A pump motor gives off about 240 W and is cooled by air that enters from above and is turned down along its outside by a cover. Design the part that moves this air.

Requirements:
- Shaft end: 12 mm across, 16 mm long, with a flat 5 mm from the axis, standing on a 14 mm shoulder. A retaining clip sits 12.1 mm above the shoulder.
- Speed 3,390 rpm. The motor may run backwards when it is first wired, and must still be cooled.
- Cover: 139 mm bore with four local dents that stand 2 mm inward, roof underside 25 mm above the shoulder out to 53 mm radius, falling to 23 beyond. Stay at least 7 mm below the roof, out of reach of fingers. Leave at least 9 mm round the rim for the air to turn down.
- The end shield lies 2 mm below the shoulder.
- Workshop air to 40 °C with coolant mist.
- 8,000 a year.

Air comes in along the axis and must leave sideways, so I use a radial fan: a flat disc with upright blades on top. Straight radial blades work the same in either direction, which settles their shape. Polypropylene is light and bears coolant mist, and one moulding needs no machining.

The disc is 116 mm across and leaves 11.5 mm to the cover, 9.5 mm at its dents, for the air to turn down. Its tip speed is 20.6 m/s. The nine blades are 2 mm thick at the root and 16 mm high, which leaves 9 mm to the roof, and just over 7 at their tips. They begin 21 mm from the axis, so the air has an open eye round the hub.

The hub is 12 mm high and fits under the clip with 0.1 mm to spare. Its bore has a flat to carry the torque. It is 11.9 mm at the foot and narrows slightly upward, so the draft of the mould also gives the press fit. Blades and hub have 1° of draft and leave a two-part mould straight.

CAD program (FreeCAD, mm):

```python
"""Fan."""

import math

import FreeCAD as App
import Part
from FreeCAD import Vector

FAN_D, FAN_H, FAN_SEAT, FAN_FLAT, FAN_HUB_H = 116, 16, 12, 5, 12


def inset(height, taper):
    """How far a tapered wall leans in over its height."""
    return height * math.tan(math.radians(taper))


def rectangle(x, length, width, z):
    """Closed wire centred on (x, 0) at height z."""
    x0, x1, y = x - length / 2, x + length / 2, width / 2
    return Part.makePolygon([
        Vector(x0, -y, z), Vector(x1, -y, z),
        Vector(x1, y, z), Vector(x0, y, z), Vector(x0, -y, z),
    ])


disc = Part.makeCone(FAN_D / 2, FAN_D / 2 - inset(2, 2), 2)

d = inset(FAN_H, 1)
blade = Part.makeLoft([
    rectangle(FAN_D / 2 - 19, 36, 2, 0),
    rectangle(FAN_D / 2 - 19, 36 - 2 * d, 2 - 2 * d, FAN_H),
], True, True)
blades = [blade.rotated(Vector(0, 0, 0), Vector(0, 0, 1), i * 360 / 9) for i in range(9)]

hub_r = FAN_SEAT / 2 + 3
hub = Part.makeCone(hub_r, hub_r - inset(FAN_HUB_H, 1), FAN_HUB_H)

body = disc.multiFuse(blades + [hub]).removeSplitter()

# D-shaped seat, its flat leaning in with the rest of the wall
seat_r = FAN_SEAT / 2 - 0.05
d = inset(FAN_HUB_H, 0.55)
seat = Part.makeCone(seat_r, seat_r - d, FAN_HUB_H)
flat = Part.Face(Part.makePolygon([
    Vector(FAN_FLAT, -FAN_SEAT, 0),
    Vector(FAN_FLAT + 4, -FAN_SEAT, 0),
    Vector(FAN_FLAT + 4, -FAN_SEAT, FAN_HUB_H),
    Vector(FAN_FLAT - d, -FAN_SEAT, FAN_HUB_H),
    Vector(FAN_FLAT, -FAN_SEAT, 0),
])).extrude(Vector(0, 2 * FAN_SEAT, 0))

result = body.cut(seat.cut(flat)).removeSplitter()
Part.show(result)
```
